Left half of a toy robot's touch bumper. Datum: middle of the box's lower front edge; x left, y back, z up; mm.
- Room: z 7.5–22.5, x up to 30, ahead of a frame at y 1.6.
- Moves 1.2 straight back and rocks 1.35°; a frame stop at x 23.3 takes knocks.
- Frame slots, floor z 16.5, open upward: x 10.4, 2.3 wide, y 1.6–10.2; x 23.3, 1.8 wide, y 1.4–5.6. It must not fall out forward.
- Frame prong: x 3.8, 2 wide, top z 18.55, reaching y −9.
- Spring, 3.4 across, pushes forward at x 15.5, z 18.4.
- Switch lever tip: x 19.8, y −0.75, z 11.5 against the bumper, y −1.33 when free; the bumper is lowered past it.
- ABS right half meets it at x 0 for good; slot 3.04 wide, y −8, z 7.65–17.75.
- Pressed, it still leads a part ending at y −13.2.
- Two per robot: 40,000 yearly.

Pressed in by 1.2 mm, the nose must still lead y −13.2, so it stands out to y −15.5. From there the front bows back to y −2.2 at the outer end.

ABS suits the cemented joint, and injection moulding forms every feature. The body is hollow from below with 1.5 mm walls. A key 3 mm wide and 10 mm high enters the other half's slot and lines the two up.

Two tongues, each 1.5 mm thick, slide in the frame. The long one, to y 10.2, keeps the bumper level together with the prong under the nose. The short one ends in a hook behind its guide, which keeps the bumper in. The long tongue has 0.4 mm of play a side, which leaves room to rock.

The switch lever leans on the floor of a recess at y −0.8. A ramp at the recess's lower edge pushes the lever aside as the bumper is lowered in.

The part in CadQuery (millimetres):

```python
"""Left bumper."""

import cadquery as cq

GRID = 15
CEMENT = 0.02  # a side, in the solvent joints of ABS
DRAFT = 0.5
WALL, RIB = 1.5, 1.2
WIDTH = 4 * GRID
HEIGHT = 2 * GRID
DECK = GRID / 2
SEAM_Z = HEIGHT - DECK
TAB_T = 1
FIT = 0.1
BUMPER_OUT, BUMPER_END, BUMPER_BACK, BUMPER_GAP = 15.5, 2.2, 0.25, 0.15
KEY_Y, KEY_W, KEY_H = -8, 3, 10  # the halves are keyed and cemented into one bumper
TOP_NOTCH_W, TOP_NOTCH_YS, TOP_NOTCH_DEPTH = 4, (-10, -6.4), 2.5  # in the top, at the seam
TONGUE_XS, TONGUE_T, TONGUE_Z = (10.4, 23.3), 1.5, 16.6  # the long tongue keeps the bumper level, the hooked one keeps it in
TONGUE_END = 10.2
HOOK_Y = 5.6
PRONG_X = 3.8
PRONG_W = 2
PRONG_Z = SEAM_Z - BUMPER_GAP - TOP_NOTCH_DEPTH - RIB - FIT
GUIDE_Z = 15.3  # underside of the guides
RECESS_Y, RECESS_W = -0.8, 13.8  # the switches' levers lean on the floor of a recess in the bumper's back
SWITCH_X = 14.5


def pad(xs, ys, zs, taper=0):
    """Rectangle (xs, ys) at the first z, extruded to the second."""
    return (
        cq.Workplane("XY", origin=(sum(xs) / 2, sum(ys) / 2, zs[0]))
        .rect(abs(xs[1] - xs[0]), abs(ys[1] - ys[0]))
        .extrude(zs[1] - zs[0], taper=taper)
    )


def about(middle, size):
    return middle - size / 2, middle + size / 2


def bumper_half():
    """The half at +x of the front, in the box's coordinates."""
    low, high, end = DECK + BUMPER_GAP, SEAM_Z - BUMPER_GAP, WIDTH / 2
    bow = (end ** 2 + (BUMPER_OUT - BUMPER_END) ** 2) / (2 * (BUMPER_OUT - BUMPER_END))
    plan = (
        cq.Sketch()
        .push([(0, bow - BUMPER_OUT)])
        .circle(bow)
        .reset()
        .push([((CEMENT + end) / 2, BUMPER_BACK - GRID)])
        .rect(end - CEMENT, 2 * GRID, mode="i")
        .reset()
        .vertices(">X")
        .fillet(0.6)
        .reset()
    )
    room = (  # hollow from below
        cq.Sketch()
        .push([(0, bow - BUMPER_OUT)])
        .circle(bow - WALL)
        .reset()
        .push([(CEMENT + WALL + end / 2, BUMPER_BACK - WALL - GRID)])
        .rect(end, 2 * GRID, mode="i")
        .reset()
        .vertices()
        .fillet(0.8)
        .reset()
    )
    base = cq.Workplane("XY", origin=(0, 0, low))
    half = (
        base.placeSketch(plan).extrude(high - low, taper=DRAFT)
        .cut(base.placeSketch(room).extrude(high - low - WALL - 0.3, taper=DRAFT, combine=False))
        .union(pad((1, TOP_NOTCH_W + RIB), (TOP_NOTCH_YS[0] - RIB, TOP_NOTCH_YS[1] + RIB), (high - 1, PRONG_Z + FIT), DRAFT))  # rides on the prong
        .cut(pad((0, TOP_NOTCH_W), TOP_NOTCH_YS, (high, high - TOP_NOTCH_DEPTH)))  # notch and shallow slot in the top
        .cut(pad((TOP_NOTCH_W, GRID), (-9.5, -6.8), (high, high - 0.6)))
        # way of the prong; recess for the switch, with a ramp that meets its lever; tongues and hook
        .cut(pad(about(PRONG_X, PRONG_W + 1), (-2 * WALL, 1), (low, PRONG_Z + 0.5), DRAFT))
        .union(pad(about(SWITCH_X, RECESS_W + 2 * RIB), (RECESS_Y - RIB - FIT, -FIT), (high - 1, low), DRAFT))
        .cut(pad(about(SWITCH_X, RECESS_W), (RECESS_Y, 1), (low, GUIDE_Z), DRAFT))
        .cut(pad(about(SWITCH_X, RECESS_W), (RECESS_Y - 0.6, 1), (low, low + 2), 20))
    )
    for x, tip in zip(TONGUE_XS, (TONGUE_END, HOOK_Y + RIB / 2)):
        half = half.union(pad(about(x, TONGUE_T), (-FIT, tip), (TONGUE_Z, high), DRAFT))
    return half.union(pad(about(TONGUE_XS[1], TONGUE_T + 2 * TAB_T), (HOOK_Y, HOOK_Y + RIB), (TONGUE_Z, high), DRAFT))


low = DECK + BUMPER_GAP
result = bumper_half().union(pad((-WALL - 0.4, RIB), about(KEY_Y, KEY_W), (low, low + KEY_H), 3))
```
